Design the upright that holds the still end of a rotating frame's axis on a benchtop casting machine; 100 are needed a year. The axis lies 285.65 mm above the deck, on the upright's centreline. A metal pulley with a 70 mm flange seats on the inner face there. Its 13.7 mm spigot, 6.35 mm long, must end flush with the outer face, where the axis bolt's washer bears on it. Two M6 studs in the pulley, 23 mm above and below the axis, hold it. The frame hangs 30 N on the axis, 28 mm inward of the upright's middle, and a belt runs 6 mm off the inner face. Below, the deck offers two pairs of 10.3 mm openings, 26.7 mm apart within each pair, centred 43 mm either side of the centreline, with a 3.4 mm hole for an M3x16 screw midway in each pair. Two 6.35 mm braces meet the outer face 65 mm either side of it, with similar tab pairs 139 and 270 mm above the deck, and an M3 nut held in the brace midway in each pair for the same screw. The deck is 165.1 mm deep.

The spigot sets the thickness: in a 6.35 mm board it ends flush, so the axis bolt clamps metal and never crushes the wood. Melamine-faced MDF of that thickness is laser-cut to shape.

The hanging frame tips the pulley with 30 N x 28 mm = 0.8 N m. Spread over studs 46 mm apart, that is only about 18 N each, so plain 6.6 mm holes in the board are enough. The spigot hole is 14 mm, 0.3 mm over the spigot, and it centres the pulley.

The board takes the deck's full 165.1 mm depth. This leaves 14 mm of wood outside the braces' openings. Two tab pairs stand in the deck, each with a T-slot for an M3 nut. The braces' screws enter from the inner face, and their 2.4 mm heads stay clear of the belt. The top rises past the axis into rounded lobes.

The part in FreeCAD (millimetres):

```python
"""Pulley upright."""

import FreeCAD as App
import Part
from FreeCAD import Vector

T = 6.35
PLAY = 0.3
TAB_W, TAB_PITCH = 10, 26.7
SLOT_DEPTH, NUT_SEAT = 12.7, 6.35
POCKET_W, POCKET_H = 5.8, 2.7
CLEAR = {3: 3.4, 4: 4.5, 6: 6.6, 8: 8.2}
BASE_W = 165.1
SKIRT_H = 30
DECK_TOP = SKIRT_H + T
AXIS_Z = 322
AXIS_H = AXIS_Z - DECK_TOP
UPRIGHT_JOINT = 43
UPRIGHT_TOP, UPRIGHT_SHOULDER = 46, 10  # above the axis
UPRIGHT_LOBES = [(44, 34, 19), (60, 30, 8), (65, 22, 7), (70, 10, 12), (30, 48.5, 3)]  # across, above the axis, radius
GUSSET_Y = 65
GUSSET_WALL_JOINTS = (139, 270)
FIXED_SPIGOT_D = 13.7
STUD_R = 23


def block(width, height, x=0, y=0):
    """A block as thick as the board, centred on x and standing on y."""
    return Part.makeBox(width, height, T, Vector(x - width / 2, y, 0))


def disc(radius, x, y):
    return Part.makeCylinder(radius, T, Vector(x, y, 0))


def tabs(x):
    """Two tabs below the bottom edge."""
    return [block(TAB_W, T, x + side * TAB_PITCH / 2, -T) for side in (-1, 1)]


def nut_slot(x):
    """The T-slot between two tabs that traps the nut."""
    return [block(CLEAR[3], SLOT_DEPTH, x), block(POCKET_W, POCKET_H, x, NUT_SEAT)]


def mortises(x, y):
    """The two openings for a pair of tabs, and the screw hole between them."""
    length = TAB_W + PLAY
    openings = [block(T + PLAY, length, x, y + side * TAB_PITCH / 2 - length / 2) for side in (-1, 1)]
    return openings + [disc(CLEAR[3] / 2, x, y)]


GUSSET_JOINTS = [(side * GUSSET_Y, z) for side in (-1, 1) for z in GUSSET_WALL_JOINTS]
STUDS = [(0, -STUD_R), (0, STUD_R)]


def upright_outline():
    """Stands on y = 0; two skull-shaped lobes crown its shoulders."""
    base = block(BASE_W, AXIS_H + UPRIGHT_SHOULDER)
    parts = [
        block(2 * UPRIGHT_LOBES[0][0], AXIS_H + UPRIGHT_TOP),
        block(2 * UPRIGHT_LOBES[1][0], AXIS_H + UPRIGHT_LOBES[1][1]),
    ]
    for x, y, radius in UPRIGHT_LOBES:
        parts += [disc(radius, -x, AXIS_H + y), disc(radius, x, AXIS_H + y)]
    for x in (-UPRIGHT_JOINT, UPRIGHT_JOINT):
        parts += tabs(x)
    return base.multiFuse(parts).removeSplitter()


cuts = []
for x in (-UPRIGHT_JOINT, UPRIGHT_JOINT):
    cuts += nut_slot(x)
for x, y in GUSSET_JOINTS:
    cuts += mortises(x, y)
cuts.append(disc((FIXED_SPIGOT_D + PLAY) / 2, 0, AXIS_H))
for x, y in STUDS:
    cuts.append(disc(CLEAR[6] / 2, x, AXIS_H + y))

upright = upright_outline().cut(cuts).removeSplitter()

result = upright
Part.show(result)
```
